Design the toe of a dragon figure's hind foot, used six times on each figure, 120 a year. It lies level with its axis 68 above a steel deck, its rear end bonded into a foam foot. Each foot has two front toes, to which it offers 60 to 70 of depth on their axes, and a side toe, turned out by 48°, to which its flank offers only about 20. A claw with an oval root 116 high and 108 wide is glued to its front end, 180 to 220 from the rear end. The front toes' axes start 120 apart and spread by 16°. The foot doesn't move, but it stands outdoors and gets knocked.

The deck and the next toe set the girth. At its fullest the toe is 134 high, so it clears the deck by 1 to 2 mm and looks as if it rests there. The rear end is only 104 x 100, because neighbouring axes are 120 apart there. The first swelling, 124 wide, comes 40 further on, where the toes have spread to about 131.

The body then narrows to 120 x 112 and swells again like a knuckle, ending at 195 in a flat 116 x 108 face that matches the claw. ASA takes sun and knocks. The front toes are printed standing on their flat rear ends, the side toes on their flat front faces. The toe is drawn without a cavity, since a fixed foot has no need to save weight, but its 2.2 litres, or 2.4 at the side, must not be filled through: that would be 2.4 to 2.6 kg of ASA, which shrinks and lifts off the bed. Walls of 4 and an infill of 15% bring it to about 0.7 kg. The four front toes end flat, because the channel for the leg's post lies close behind them. At the side about a third of such a flat end would stand bare, up to about 35 proud of the foot's flank. The two side toes therefore have a rounded root behind it, 40 long, whose outline dips under the foam some 33 back. It also takes their hold on the axis from about 20 to 60. Their front face stays 195 ahead of where the root begins, so the claw sits as on the front toes. The foot's designer is asked to carve the side toes' sockets 40 deeper, to the shape of the root; there is foam for it, clear of the foot plate.

CAD program (CadQuery, mm):

```python
"""Hind toes for front and side, drawn standing on the rear end at z = 0; the side toe's root reaches below it.
On the foot z points forward along the toe, x is upright and y lies across."""

import math
import cadquery as cq


def polar(radius, angle, centre=(0, 0)):
    return (centre[0] + radius * math.cos(math.radians(angle)), centre[1] + radius * math.sin(math.radians(angle)))


HIND_TOE = [(0, 0, 52, 50), (0, 40, 66, 62), (0, 92, 60, 56), (0, 145, 67, 62), (0, 195, 58, 54)]
HIND_SIDE_TOE = [(0, -40, 16, 15), (0, -32, 32, 30), (0, -16, 46, 44), *HIND_TOE]  # its rounded root runs into the foot's flank


def eased(rows, step):
    """Rows at even steps, on curves that pass through the given ones and never overshoot them."""
    gaps = [math.dist(a, b) for a, b in zip(rows, rows[1:])]
    rates = [[(v - u) / h for u, v in zip(a, b)] for a, b, h in zip(rows, rows[1:], gaps)]
    slopes = [rates[0], *([2 * p * q / (p + q) if p * q > 0 else 0 for p, q in zip(a, b)] for a, b in zip(rates, rates[1:])), rates[-1]]
    run = [sum(gaps[:k]) for k in range(len(gaps) + 1)]
    count, out = max(round(run[-1] / step), 6), []
    for i in range(count + 1):
        along = run[-1] * i / count
        k = sum(start <= along for start in run[1:-1])
        t, h = (along - run[k]) / gaps[k], gaps[k]
        out.append([(1 + 2 * t) * (1 - t) ** 2 * a + t * (1 - t) ** 2 * h * p + t * t * (3 - 2 * t) * b + t * t * (t - 1) * h * q
                    for a, b, p, q in zip(rows[k], rows[k + 1], slopes[k], slopes[k + 1])])
    return out


def lofted(sections):
    """A loft through cross sections. Like a sculptor's scan, its free-form skin is laid in small facets."""
    facets = [sections[0], sections[-1]]
    for a, b in zip(sections, sections[1:]):
        for k in range(len(a)):
            p, q, r, s = (a[k - 1], a[k], b[k], b[k - 1]) if (a[k - 1] - b[k]).Length < (a[k] - b[k - 1]).Length else (a[k], b[k], b[k - 1], a[k - 1])
            flat = abs((q - p).cross(r - p).normalized().dot(s - p)) < 1e-9
            facets += [(p, q, r, s)] if flat else [(p, q, r), (p, r, s)]
    faces = [cq.Face.makeFromWires(cq.Wire.makePolygon(facet, close=True)) for facet in facets]
    return cq.Solid.makeSolid(cq.Shell.makeShell(faces))


def horn(strand, facets=20):
    """A straight toe of oval section, which stands upright along z."""
    ring = [polar(1, 360 * (k + 0.5) / facets) for k in range(facets)]
    sections = [[cq.Vector(x + depth * u, width * v, z) for u, v in ring] for x, z, depth, width in eased(strand, 25)]
    return cq.Workplane(obj=lofted(sections))


result = horn(HIND_SIDE_TOE)  # for the four front toes: horn(HIND_TOE)
```
